- Piston of a small single-acting air cylinder: air at 6 bar opens a gripper, a spring closes it.
- Bore: 16 mm, honed stainless steel, closed 20.5 mm from the stop face of the cap.
- Travel: 5 mm from the stop, with 1 mm more in reserve.
- Rod: comes through the cap and ends in an M4 thread, 6 mm long beyond its shoulder.
- Spring: 11 mm inside, 14 mm outside. It lies round the piston's cap end, must stay off the bore, and bears on the piston 9 mm from the stop face.
- The piston is screwed on against the spring before the whole unit slides into the bore, so it must be turned from its air side.
- Even against the closed end of the bore, air must still reach the whole face.
- 80 needed yearly.

Stainless on stainless tends to seize, so the piston is aluminium bronze, turned from bar in one piece.

The length follows from the bore: 20.5 less 6 mm of travel leaves 14.5 mm. Of this, 9 mm is a neck and 5.5 mm the head. The neck, 10.6 mm across, centres the spring with 0.2 mm a side, which keeps the coils at least 0.8 mm off the bore. Its end meets the cap.

The head is 15.96 mm across and carries one O-ring, 12 × 2, in a groove 2.5 mm wide. The groove's root is 12.6 mm, so 1.7 mm is left for a 2 mm cord: 15% squeeze. At 6 bar the piston gives 121 N.

An M4 thread 7.5 mm deep takes the rod. A slot across the air side, 1.6 mm wide and 1 mm deep, takes a screwdriver and spreads the air.

The part in OpenSCAD (millimetres):

```openscad
// Piston. Air drives it open until its neck meets the cap; the spring drives it back and closes the jaws.

$fn = 96;

FIT = 0.04;  // running play, taken off the shaft
PITCH = 0.7;  // M4
BORE_D = 16;
PISTON_THREAD = 7.5;
PISTON_NECK = 9;
PISTON_NECK_D = 10.6;  // the neck centres the spring, 0.8 clear of the bore
PISTON_T = 5.5;
PISTON_LAND = 1.2;
PISTON_SLOT = [1.6, 1];  // width, depth
SEAL_GROOVE = 2.5;
PISTON_ROOT = 12.6;
eps = 0.01;

neck = PISTON_NECK_D / 2;
land = (BORE_D - FIT) / 2;
root = PISTON_ROOT / 2;
low = PISTON_NECK + PISTON_LAND;
top = PISTON_NECK + PISTON_T;

// A blind thread up from z = 0, with its core hole two pitches deeper.
module tapped(size, pitch, depth) {
    translate([0, 0, -eps]) {
        cylinder(d = size, h = depth + eps);
        cylinder(d = size - pitch, h = depth + 2 * pitch + eps);
    }
}

difference() {
    rotate_extrude()
        polygon([
            [0, 0], [neck, 0], [neck, PISTON_NECK], [land, PISTON_NECK],
            [land, low], [root, low], [root, low + SEAL_GROOVE],
            [land, low + SEAL_GROOVE], [land, top], [0, top]
        ]);

    tapped(4, PITCH, PISTON_THREAD);

    // takes a screwdriver, and lets the air over its face
    translate([-BORE_D / 2, -PISTON_SLOT[0] / 2, top - PISTON_SLOT[1]])
        cube([BORE_D, PISTON_SLOT[0], PISTON_SLOT[1] + eps]);
}
```
